- Needed: 150 a year.
- The pin is the wrist hinge of a child's prosthetic hand. The palm rocks up to 30° on it at every grip.
- Datum: the pin's middle; all distances run both ways along its axis.
- 0 to 12.4 mm: a block on the wrist plate, bored 4.0 mm. An M3 set screw in it presses on the pin at the middle and stops it turning.
- 12.9 to 16.9 mm: a plain bush in the palm, bore 4.0 mm, which runs on the pin.
- 17.48 to 19.0 mm: a flat lug with a 3.2 mm hole. The pin must centre it, and it must be clamped square and come off with a screwdriver.
- Load: up to 100 N across the pin with 1 kg in the hand. Nearly all of it comes from a link that pulls on the palm 18.2 mm from the middle, on the thumb side. The bush on that side therefore carries 100 × (18.2 + 14.9) / 29.8 = 111 N, and the other 11 N the opposite way.
- Damp with sweat; greasing is not possible in use.

A straight round part with running surfaces and rust to resist: it is turned from stainless 303 and ground to 3.97 mm, which leaves 0.03 mm in the bushes.

Each end steps down to a spigot of 3.17 mm that centres the lug. The shoulders stand 34.96 mm apart and give the lugs a square seat. The spigots are 1.3 mm long, about 0.2 mm less than the lug's thickness, so the screw head clamps the lug and not the pin's end. An M2 thread 5.4 mm deep in each end takes that screw.

With 111 N on the thumb-side bush, 2.5 mm out from the block, bending is 111 × 2.5 / 6.14 = 45 MPa. Strength is no issue, and an easily cut steel will do. Small chamfers on spigots and shoulders help the pin through the bushes.

CAD program (OpenSCAD, mm):

```openscad
/*
Hinge pin. The lugs, here called tabs, are screwed against its shoulders.
z runs along the pin from one shoulder; the pin's middle is at z = 17.48.
*/

$fn = 96;
eps = 0.01;

PLAY = 0.03;
PLATE_FLATS = 38;
TAB_T = 1.52;
HINGE_D = 4;
HINGE_L = PLATE_FLATS - 2 * TAB_T;
// the hinge pin's ends centre the tabs
SPIGOT_D = 3.2;
SPIGOT_L = 1.3;
HINGE_THREAD_DEEP = 5.4;

// M2 thread
THREAD_D = 2;
PITCH = 0.4;
TAP_DRILL = 1.6;
SPARE = 2;

d = HINGE_D - PLAY;
spigot = SPIGOT_D - PLAY;

// corners of one end (diameter, z)
end = [
    [0, -SPIGOT_L],
    [spigot - 0.3, -SPIGOT_L],
    [spigot, 0.15 - SPIGOT_L],
    [spigot, 0],
    [d - 0.2, 0],
    [d, 0.1]
];

// A turned shape of corners (diameter, z), about the z axis.
module spun(profile)
    rotate_extrude()
        polygon([for (p = profile) [p[0] / 2, p[1]]]);

// A blind thread going up from z = 0, with its drilled hole and the point of the drill.
module tapped(deep) {
    drilled = deep + SPARE * PITCH;
    spun([
        [0, -eps],
        [THREAD_D, -eps],
        [THREAD_D, deep],
        [TAP_DRILL, deep],
        [TAP_DRILL, drilled],
        [0, drilled + 0.3 * TAP_DRILL]
    ]);
}

difference() {
    spun(concat(
        end,
        [for (i = [len(end) - 1 : -1 : 0]) [end[i][0], HINGE_L - end[i][1]]]
    ));

    translate([0, 0, -SPIGOT_L])
        tapped(HINGE_THREAD_DEEP);

    translate([0, 0, HINGE_L + SPIGOT_L])
        mirror([0, 0, 1])
            tapped(HINGE_THREAD_DEEP);
}
```
